A robotic mower has a USB port in its lid for the dealer. Design the flap that keeps hose water out of it, opens with a fingernail and cannot get lost.

Take the centre of the lid's retaining hole as the origin, with z = 0 on the pad around the port.

- The pad is flat, from x = −7 to 39 and y = −12 to 12, with 5 mm corners. It is raised: just beyond its end at x = 39 the lid lies about 7 mm lower.
- The retaining hole is 4 mm in diameter. The lid there is 3 mm thick.
- The port's opening runs from x = 8 to 24 and y = −5 to 5, with 2 mm corners. The socket lies directly under the lid, so nothing may reach below z = −3 in the opening.
- Under the retaining hole there is at least 5 mm of free depth.

It is opened a few times a year, in sun and frost.

One soft piece can seal, bend and hold itself, so the flap is moulded in TPE.

- **Seal:** a plug 3 mm deep fills the opening and is about 0.3 mm larger on every side, so it is squeezed all round. It ends level with the lid's underside, where the socket begins.
- **Keeper:** a stud of 4.5 mm is squeezed in the 4 mm hole. Below the lid it widens to a 5.3 mm barb with a cone that leads it in. The barb stands only 0.4 mm proud of the stud, so the soft part can be stripped off the core and the mould needs no slide.
- **Hinge:** the 3 mm thick flap simply bends between stud and plug.
- **Tab:** a tongue 12 mm wide and 1.8 mm thick overhangs the pad by 6 mm, where a fingernail gets under it.

The flap itself is 42 × 20 mm, which leaves a 2 mm border of the pad.

The model, in CadQuery:

```python
"""Port flap. Plugs the USB port, and is lifted by the tab that overhangs its pad; a barbed stud keeps it on the lid when it is open.

Drawn in the mower's frame: the brief's origin, the centre of the retaining hole on the pad, lies at (16, 74, 237).
"""

import cadquery as cq

WALL = 3
PORT, PORT_Z, PORT_HOLE = (8, 56, 61, 87), 237, (24, 40, 69, 79)
FLAP_STUD, FLAP_STUD_D, FLAP_TAB = (16, 74), 4, (5, 12)  # the last: overhang past PORT, whose outline lies 1 mm outside the pad's, and width


def drafted(x0, x1, y0, y1, r, *levels):
    """A ruled loft of one rounded oblong through levels (z, inset)."""
    sections = [
        cq.Sketch()
        .rect(x1 - x0 - 2 * inset, y1 - y0 - 2 * inset)
        .vertices()
        .fillet(r - inset)
        .moved(cq.Location((x0 + x1) / 2, (y0 + y1) / 2, z))
        for z, inset in levels
    ]
    return cq.Workplane("XY").placeSketch(*sections).loft(ruled=True)


r, under, (overhang, width) = FLAP_STUD_D / 2 + 0.25, PORT_Z - WALL - 0.1, FLAP_TAB

pad = drafted(*PORT, 6, (PORT_Z, 3), (PORT_Z + 2, 3.1), (PORT_Z + 3, 4))
tab = drafted(
    PORT[1] - 8, PORT[1] + overhang, FLAP_STUD[1] - width / 2, FLAP_STUD[1] + width / 2, 3,
    (PORT_Z, 0), (PORT_Z + 1.8, 0.1),
)
plug = drafted(*PORT_HOLE, 2, (PORT_Z, -0.35), (PORT_Z - WALL, -0.3))
stud = (
    cq.Workplane("XZ", origin=(*FLAP_STUD, 0))
    .polyline([
        (0, PORT_Z + 1),
        (r + 0.05, PORT_Z + 1),
        (r, under),
        (r + 0.4, under),
        (r - 1, under - 3),
        (0, under - 3),
    ])
    .close()
    .revolve(360, (0, 0), (0, 1))
)

result = pad.union(tab).union(plug).union(stud)
```
